Please design the inboard half of the right wheel's gear case, which is also the wheel's swing arm. 200,000 a year; dust and hair outside, grease inside.

Origin: wheel axle, on the case's inboard face. Coordinates are rearward, up; depth counts outboard.
- Outboard half: meets yours at depth 5.5. Three 2.2 mm screws, heads on your side, at (−16, −6.5), (11, 12), (−43.5, 22).
- Motor, inboard, at (−36.8, 5.8): boss 6.4 mm, pinion 6.3, two M3 holes 17 apart on a line falling 42° rearward.
- First gear at (−26.1, 17.7): radius 13.8, from depth 2.6; 2 mm pin from −0.2.
- Second gear at (−8.4, 14.5): radius 14.8, from depth 6.1; pin from 2.8, loading your half with up to 40 N.
- Last gear on the axle: radius 12.5, from depth 10.6.
- 3 mm pivot pin at (−52.5, −8); the chassis guides the arm with a wall 1.4 inboard of the case.
- A 7 mm wide ear ending round (−53, 42) works the drop switch.

The shaft centres must hold while the arm takes knocks, so the half is moulded in glass-filled nylon. It is a shallow tray with a 2 mm floor and walls of 1.8 to 1.9 mm. Its outline follows the gears in round lobes, leaving 0.5 to 0.6 mm round their tips.

The motor bore is 6.5 mm: it centres the boss and also lets the pinion through. Screw holes of 3.2 mm take the M3 screws from inside.

Each gear pin has a 2.05 mm seat in a boss that ends 0.2 mm short of its gear. The second pin sits 3.1 mm deep; 40 N / (2.05 x 3.1) = 6 MPa. The first pin starts outside the face, so its boss stands 1.1 mm proud there and keeps the seat closed.

A 6 mm boss round the pivot stands out 1.15 mm as the thrust face, which leaves 0.25 mm of play to the chassis. Case screws sink 2.4 mm into the lugs. The ear continues the flat floor, so everything draws straight out of the mould.

The part in CadQuery (millimetres):

```python
"""Right gear cover.

x runs rearward, y up from the floor, and z outboard from the case's inboard face. The wheel axle is at (-4, 32).
"""

import math
import cadquery as cq

SIDES = (-1, 1)
PANEL = 2  # the case's floor
DRAFT = 0.6
LEAD_IN = 0.3
THIN_ROOT_R = 0.75
GEAR_ROOT_R = 0.6
SMALL = (2.2, 1.75, 2.5, 5)
PIN = 2  # gear pins
PIN_SEAT = PIN + 0.05
PIN_FLOOR = 0.9
FLANGE_TOP = 24
AXLE = (-4, 32)
CASE_SEAM = 5.5
CASE_WALL = 1.8
PIVOT = (-56.5, FLANGE_TOP)
PIVOT_D = 3
THRUST = 1.15
WHEEL_STAGES = [(0.8, 12, 30), (0.6, 12, 48), (0.5, 10, 54)]  # module, pinion, wheel, from the axle to the motor: 54:1
WHEEL_BEARINGS = (120, 170, 228)  # direction from each shaft to the next
FIRST_GEAR_W = 2.6
SECOND_GEAR_W = 6.1
FIRST_PIN_W = -0.2
SECOND_PIN_W = 2.8
CASE_SCREWS, CASE_LUG_D = [(-20, 25.5), (7, 44), (-47.5, 54)], 7.2
EAR_TIP, EAR_ROOT, EAR_W = (-57, 74), (-52, 50), 7  # the ear that works the drop switch
MOTOR_HOLES = 8.5
MOTOR_BOSS = 6.4
MOTOR_BORE = MOTOR_BOSS + 0.1  # centres the boss, and passes the pinion's 6.3


def polar(r, angle, at=(0, 0)):
    return at[0] + r * math.cos(math.radians(angle)), at[1] + r * math.sin(math.radians(angle))


def centres(stage):
    module, pinion, wheel = stage
    return module * (pinion + wheel) / 2


SECOND_SHAFT = polar(centres(WHEEL_STAGES[0]), WHEEL_BEARINGS[0], AXLE)
FIRST_SHAFT = polar(centres(WHEEL_STAGES[1]), WHEEL_BEARINGS[1], SECOND_SHAFT)
MOTOR_SHAFT = polar(centres(WHEEL_STAGES[2]), WHEEL_BEARINGS[2], FIRST_SHAFT)
LOBES = [(AXLE, 15), (SECOND_SHAFT, 17.2), (FIRST_SHAFT, 16.3), (MOTOR_SHAFT, 13.8)]
MOTOR_TURN = WHEEL_BEARINGS[2] + 90
MOTOR_SCREWS = [polar(s * MOTOR_HOLES, MOTOR_TURN, MOTOR_SHAFT) for s in SIDES]


def disc(d, at, z0, z1, draft=0):
    """A round boss or hole that has its full size at z0 and narrows toward z1."""
    return cq.Workplane("XY", origin=(*at, z0)).circle(d / 2).extrude(z1 - z0, taper=draft)


def slot(a, b, width, z0, z1, draft=0):
    dx, dy = b[0] - a[0], b[1] - a[1]
    return (
        cq.Workplane("XY", origin=((a[0] + b[0]) / 2, (a[1] + b[1]) / 2, z0))
        .slot2D(math.hypot(dx, dy) + width, width, math.degrees(math.atan2(dy, dx)))
        .extrude(z1 - z0, taper=draft)
    )


def bore(d, at, mouth, end):
    """A hole for a pin, shaft or bush, with a lead-in at the mouth."""
    way = math.copysign(LEAD_IN, end - mouth)
    lead_in = (
        cq.Workplane("XZ")
        .polyline([(0, mouth), (d / 2 + LEAD_IN, mouth), (d / 2 - LEAD_IN, mouth + 2 * way), (0, mouth + 2 * way)])
        .close()
        .revolve(360, (0, 0, 0), (0, 1, 0))
        .translate((*at, 0))
    )
    return disc(d, at, mouth, end).union(lead_in)


def belly(inset):
    return [(MOTOR_SHAFT[0], 24.5 + inset), (-13, 24.5 + inset), AXLE, SECOND_SHAFT, FIRST_SHAFT, MOTOR_SHAFT]


def rim(z0, z1, draft=0):
    """The case's outline with the screw lugs, the pivot boss and its web."""
    body = cq.Workplane("XY", origin=(0, 0, z0)).polyline(belly(0)).close().extrude(z1 - z0, taper=draft)
    for at, r in LOBES:
        body = body.union(disc(2 * r, at, z0, z1, draft))
    for at in CASE_SCREWS:
        body = body.union(disc(CASE_LUG_D, at, z0, z1, draft))
    return body.union(slot(PIVOT, MOTOR_SHAFT, 3.4, z0, z1, draft)).union(disc(7.6, PIVOT, z0, z1, draft))


def gear_room():
    """The space inside the wall, which widens toward the seam."""
    inset = CASE_WALL + 0.1
    corners = belly(inset)
    plan = cq.Sketch().polygon(corners + corners[:1])
    for at, r in LOBES:
        plan = plan.push([at]).circle(r - inset)
    plan = plan.push(CASE_SCREWS).circle((CASE_LUG_D - 1.2) / 2, mode="s").reset().clean()
    plan = plan.vertices().fillet(THIN_ROOT_R).reset()
    return (
        cq.Workplane("XY", origin=(0, 0, PANEL))
        .placeSketch(plan)
        .extrude(CASE_SEAM - PANEL, taper=-DRAFT)
        .faces("<Z")
        .edges()
        .fillet(GEAR_ROOT_R)
    )


def case_half():
    """A floor with nose and ear, the wall, the screw lugs and the pivot boss."""
    return (
        rim(0, PANEL)
        .union(slot(PIVOT, MOTOR_SHAFT, 7.6, 0, PANEL))
        .union(slot(EAR_ROOT, EAR_TIP, EAR_W, 0, PANEL))
        .union(rim(PANEL, CASE_SEAM, 1))
        .cut(gear_room())
        .union(disc(6, PIVOT, 0, -THRUST))
    )


def make_right_gear_cover():
    """The inboard half, which carries the motor."""
    cover = (
        case_half()
        .union(disc(4.4, FIRST_SHAFT, FIRST_PIN_W - PIN_FLOOR, FIRST_GEAR_W - 0.2))
        .union(disc(5, SECOND_SHAFT, PANEL, SECOND_GEAR_W - 0.2, DRAFT))
        .cut(bore(PIN_SEAT, FIRST_SHAFT, FIRST_GEAR_W - 0.2, FIRST_PIN_W))
        .cut(bore(PIN_SEAT, SECOND_SHAFT, SECOND_GEAR_W - 0.2, SECOND_PIN_W))
        .cut(bore(PIVOT_D + 0.05, PIVOT, CASE_SEAM, -2))
        .cut(bore(MOTOR_BORE, MOTOR_SHAFT, 0, PANEL))
    )
    for at in MOTOR_SCREWS:
        cover = cover.cut(disc(3.2, at, 0, PANEL))
    for at in CASE_SCREWS:
        cover = cover.cut(disc(SMALL[2], at, 0, CASE_SEAM)).cut(disc(4.6, at, 0, 2.4, DRAFT))
    return cover


result = make_right_gear_cover()
```
